One part is to serve as both front and back wall of a pump head, 4,000 a year. Datums: rotor axis (x across, y up) and the inner face, depths outward.

- Bearing, 28 x 7 mm, from depth 3; it slides out for washing. The 15 mm shaft ends at depth 13 in front, and passes through behind.
- M5 screws at (±38, -28.5), heads 10 x 3, sunk.
- At (±26.5, -35.5): 8 mm dowels entering 4 mm from outside, 6 x 3 mm tenons inside. Between them a 2.9 mm tapping screw, head 5.5 x 2.4, goes into each tenon; its head lies under the dowel.
- An 11 mm camshaft at y = 50 enters 4 mm deep, rises 12.8 and lifts out upwards. Its finger reaches 8.7 mm, pushes on the wall to rise, and hooks under a 3 x 10 dowel at (-5.5, 58.5), seen from the pump's front on both walls. Each dowel takes 75 N upwards and 71 N to the left, 103 N in all.
- The clamped block's ribs and two sliders' ears run upright, 2.3 mm into the wall, out to x = ±51.3.

It is wiped with ethanol.

Bearing and dowel together fix how hard the pump's tube is squeezed, so the wall must be stiff and those features exact. I mould it in PPS-GF40, then machine the 28.01 mm bearing seat, the 3 mm dowels' holes and the cam's guides in one set-up.

It is a shell 14 mm deep with 2.5 mm walls, so the shaft's front end stays 1 mm inside. Bosses carry the screws, dowels and tenons.

Turning the part round swaps left and right, so it has dowel holes at both x = ±5.5 and each wall uses one. The hole is 3.05 mm, for glue, because a press fit could crack the boss. It holds the dowel over 5.7 mm.

The cam's guides are 11.1 mm apart, with a wider pocket and the ledge beside them for the finger. A tapered notch at the top lets the shaft out, and funnels lead the block's ribs in. Small lugs inside steady the block at the cam's height.

The model, in CadQuery:

```python
"""Head wall. Front and back wall are one moulding; z = 0 is its inner face."""

import cadquery as cq
from math import acos, atan2, cos, hypot, pi, radians, sin, tan

HEAD_HALF, HEAD_TOP, HEAD_BOTTOM, HEAD_R, SHOULDER_Y, CROWN = 54, 62.5, -44, 18, 26.5, (34.5, 54)
WALL_H = 14
WALL = 2.5
PLAY = 0.2
FINE, DRAFT, STEEP = 0.6, 1, 3  # drafts: ribs and guides, walls, shut-offs
DISH_R, DISH_LOW_R, LOBE_R, CAM_LOBE_R, HUB_R = 44.5, 36.5, 15, 11, 17
DISH_CORNER_R = 3
BOLTS = [(-38, -28.5), (38, -28.5)]
BOLT_HEAD = (10, 3)
BOLT_SEAT = 3.5
PEGS, PEG_D, PEG_SEAT, TENON = [(-26.5, -35.5), (26.5, -35.5)], 8, 7, (6, 3)
SHAFT_D = 15
MAIN_BEARING = (15, 28, 7, 19.2)
BEARING_IN = 3
MAIN_SEAT = MAIN_BEARING[1] + 0.01  # H7: the walls slide off the outer rings for cleaning
LEAD_IN = 0.8
CAM_Y = 50
CAM_D = 11
FINGER_T = 4
THROW = 7
NOSE_R = 1.7
PIN_D, PIN_L, PIN_HOLE, PIN_AT = 3, 10, 3.05, (-5.5, 8.5)  # from the camshaft's axis
PIN_HOLES = [(side * PIN_AT[0], CAM_Y + PIN_AT[1]) for side in (1, -1)]  # each wall has its pin in the left one, seen from the front
POCKET_H = FINGER_T + 0.5
CAM_GUIDE = CAM_D / 2 + 0.05
LEDGE = (1.2, 3.1)
GUIDE_X = (49.5, HEAD_HALF - WALL - PLAY)
GUIDE_H = 2.5
BLOCK_STOP_Y = 8
STEADY_X, STEADY_Y = (9, 11.4), (51, 54.5, 58)  # lugs on the walls take the cam's side thrust at its own height
RETAINER_Y = (-22.5, 0.5)
EAR_W = 3.3
RETAINER_TRAVEL = (-2.5, 5)


def turned(profile):
    """A round piece from its (radius, z) corners."""
    return cq.Workplane("XZ").polyline(profile).close().revolve(360, (0, 0), (0, 1))


def drafted(outline, more, start, end, angle):
    """The outline, grown by more, standing at z = start and narrowing toward z = end."""
    shrink = abs(end - start) * tan(radians(angle))
    foot = outline(more).moved(cq.Location((0, 0, start)))
    tip = outline(more - shrink).moved(cq.Location((0, 0, end)))
    return cq.Workplane(obj=cq.Solid.makeLoft([foot, tip], True))


def head_outline(inset=0):
    left = (-CROWN[0], CROWN[1])
    outline = (
        cq.Workplane()
        .moveTo(*left)
        .lineTo(-HEAD_HALF, SHOULDER_Y)
        .lineTo(-HEAD_HALF, HEAD_BOTTOM + HEAD_R)
        .tangentArcPoint((-HEAD_HALF + HEAD_R, HEAD_BOTTOM), relative=False)
        .lineTo(HEAD_HALF - HEAD_R, HEAD_BOTTOM)
        .tangentArcPoint((HEAD_HALF, HEAD_BOTTOM + HEAD_R), relative=False)
        .lineTo(HEAD_HALF, SHOULDER_Y)
        .lineTo(*CROWN)
        .threePointArc((0, HEAD_TOP), left)
        .close()
    )
    return outline.offset2D(-inset) if inset else outline


def dish_outline(more=0):
    """Arcs all tangent to each other: the dish's two radii, the lobes around bolts and camshaft, and the rounded corners between."""
    corners = [
        (BOLTS[1], LOBE_R, DISH_LOW_R, -1),
        (BOLTS[1], LOBE_R, DISH_R, 1),
        ((0, CAM_Y), CAM_LOBE_R, DISH_R, -1),
    ]
    right = []
    for (x, y), lobe_r, dish_r, side in corners:
        far, near, gap = hypot(x, y), dish_r - DISH_CORNER_R, lobe_r + DISH_CORNER_R
        turn = atan2(y, x) + side * acos((near**2 + far**2 - gap**2) / (2 * near * far))
        cx, cy = near * cos(turn), near * sin(turn)  # the rounded corner's centre
        on_dish = ((dish_r + more) * cos(turn), (dish_r + more) * sin(turn))
        on_lobe = (x + (cx - x) * (lobe_r - more) / gap, y + (cy - y) * (lobe_r - more) / gap)
        right += [on_dish, on_lobe] if side < 0 else [on_lobe, on_dish]
    points = right + [(-x, y) for x, y in right[::-1]]
    dish = cq.Workplane().moveTo(*points[-1]).threePointArc((0, -DISH_LOW_R - more), points[0])
    for point in points[1:]:
        dish = dish.tangentArcPoint(point, relative=False)
    return dish.close().val()


def cam_pocket(more=0):
    """The camshaft's end runs between the guides; its finger swings in the wider room, between the ledge and the pin."""
    reach = THROW + NOSE_R + PLAY
    lean = atan2(THROW - CAM_GUIDE, LEDGE[1] - LEDGE[0])
    side = [
        (CAM_GUIDE + more, -CAM_D / 2 - 2 - more),
        (CAM_GUIDE + more, LEDGE[0] - more * tan(lean / 2)),
        (THROW + more * tan(pi / 4 - lean / 2), LEDGE[1] - more),
        (reach + more, LEDGE[1] - more),
        (reach + more, PIN_AT[1] + PIN_D / 2 + 0.3 + more),
    ]
    points = side + [(-x, y) for x, y in side[::-1]]
    return cq.Wire.makePolygon([cq.Vector(x, CAM_Y + y, 0) for x, y in points], close=True)


def wall_notches():
    """The ways in from above for the camshaft's end and, as funnels, for the block's ribs."""
    inner, outer = GUIDE_X[0] - 2 * PLAY, GUIDE_X[1] - PLAY
    shaft_way = cq.Workplane(origin=(0, HEAD_TOP, 0)).rect(CAM_D + 0.8, 10).extrude(POCKET_H, taper=STEEP)
    funnels = (
        cq.Workplane(origin=(0, SHOULDER_Y, 0))
        .polyline([(inner, -4), (outer, -4), (HEAD_HALF, 13), (inner, 13)])
        .close()
        .extrude(GUIDE_H + 0.5, taper=STEEP)
        .mirror("YZ", union=True)
    )
    return shaft_way.union(funnels)


def wall_bores():
    seat, ledge = MAIN_SEAT / 2, BEARING_IN + MAIN_BEARING[2] + PLAY
    bolt, peg = WALL_H - BOLT_SEAT, WALL_H - PEG_SEAT
    steps = [([(0, 0)], [(seat + 0.4, 0), (seat, BEARING_IN), (seat, ledge), (seat - 1.5, ledge), (seat - 1.6, WALL_H - WALL), (SHAFT_D / 2 + 0.7, WALL_H - WALL), (SHAFT_D / 2 + 0.8, WALL_H)]),
             (BOLTS, [(2.9, 0), (2.75, bolt), (BOLT_HEAD[0] / 2 + 0.4, bolt), (BOLT_HEAD[0] / 2 + 0.5, WALL_H)]),
             (PEGS, [(TENON[0] / 2 + 0.1, 0), (TENON[0] / 2 + 0.05, TENON[1] + 0.5), (1.7, TENON[1] + 0.5), (1.7, peg), (PEG_D / 2 + 0.05, peg), (PEG_D / 2 + 0.15, WALL_H)]),
             (PIN_HOLES, [(PIN_HOLE / 2, 0), (PIN_HOLE / 2, PIN_L + PLAY)])]
    return [(place, [(0, 0), *bore, (0, bore[-1][1])]) for place, bore in steps]


def ceiling():
    """The sketch plane on the inside of the wall's outer skin."""
    return cq.Workplane(origin=(0, 0, deep))


deep, ear_stop = WALL_H - WALL, RETAINER_Y[1] + RETAINER_TRAVEL[1]
within = head_outline(1).extrude(deep)

# for the block's ribs and the retainers' ears, and the ears' inner guides
stops = (
    ceiling()
    .center(0, (BLOCK_STOP_Y + ear_stop) / 2)
    .rect(2 * HEAD_HALF - WALL, BLOCK_STOP_Y - ear_stop)
    .extrude(-deep, taper=FINE)
    .union(ceiling().rect(2 * (GUIDE_X[1] - EAR_W) - PLAY, 2 * BLOCK_STOP_Y).extrude(-deep, taper=FINE))
)

peg_foot = PEGS[0][1] - HEAD_BOTTOM - 1
bosses = (
    ceiling().pushPoints(BOLTS).circle(2.75 + WALL).extrude(-deep, taper=FINE)
    .union(ceiling().pushPoints(PEGS).circle(PEG_D / 2 + WALL).extrude(-deep, taper=FINE))
    .union(
        ceiling()
        .pushPoints([(x, y - peg_foot / 2) for x, y in PEGS])
        .rect(PEG_D + 3, peg_foot)
        .extrude(-deep, taper=FINE)
    )
)
seats = ceiling().pushPoints(BOLTS).circle(BOLT_HEAD[0] / 2 + WALL + 0.3).extrude(-BOLT_SEAT, taper=DRAFT)
pin_bosses = (
    ceiling()
    .pushPoints(PIN_HOLES)
    .rect(PIN_D + 2 * WALL, PIN_D + 2 * WALL)
    .extrude(POCKET_H - deep, taper=DRAFT)
    .intersect(within)
)

# their sloping tops centre the block as it goes in
(inner, outer), (foot, knee, top) = STEADY_X, STEADY_Y
steadies = (
    cq.Workplane()
    .polyline([(inner, foot), (outer, foot), (outer, knee), (inner + LEAD_IN, top), (inner, top)])
    .close()
    .extrude(-GUIDE_H, taper=FINE)
    .mirror("YZ", union=True)
)

wall = (
    head_outline().extrude(WALL_H, taper=DRAFT)
    .cut(head_outline(WALL).extrude(deep, taper=DRAFT))
    .union(drafted(dish_outline, WALL, deep, 0, STEEP))
    .union(stops)
    .union(bosses)
    .union(drafted(cam_pocket, WALL, deep, 0, FINE).intersect(within))
    .cut(drafted(cam_pocket, 0, 0, deep, FINE))
    .union(seats)
    .union(pin_bosses)
    .cut(drafted(dish_outline, 0, WALL_H, WALL, STEEP))
    .union(cq.Workplane(obj=cq.Solid.makeCone(HUB_R + WALL_H * tan(radians(STEEP)), HUB_R, WALL_H)))
)
wall = wall.faces("|Z").filter(lambda f: abs(f.Center().z - WALL) < 1e-3).edges().fillet(1.5)
wall = wall.faces(">Z").edges().fillet(1)
wall = wall.cut(wall_notches()).union(steadies)
for places, bore in wall_bores():
    for x, y in places:
        wall = wall.cut(turned(bore).translate((x, y, 0)))

result = wall
```
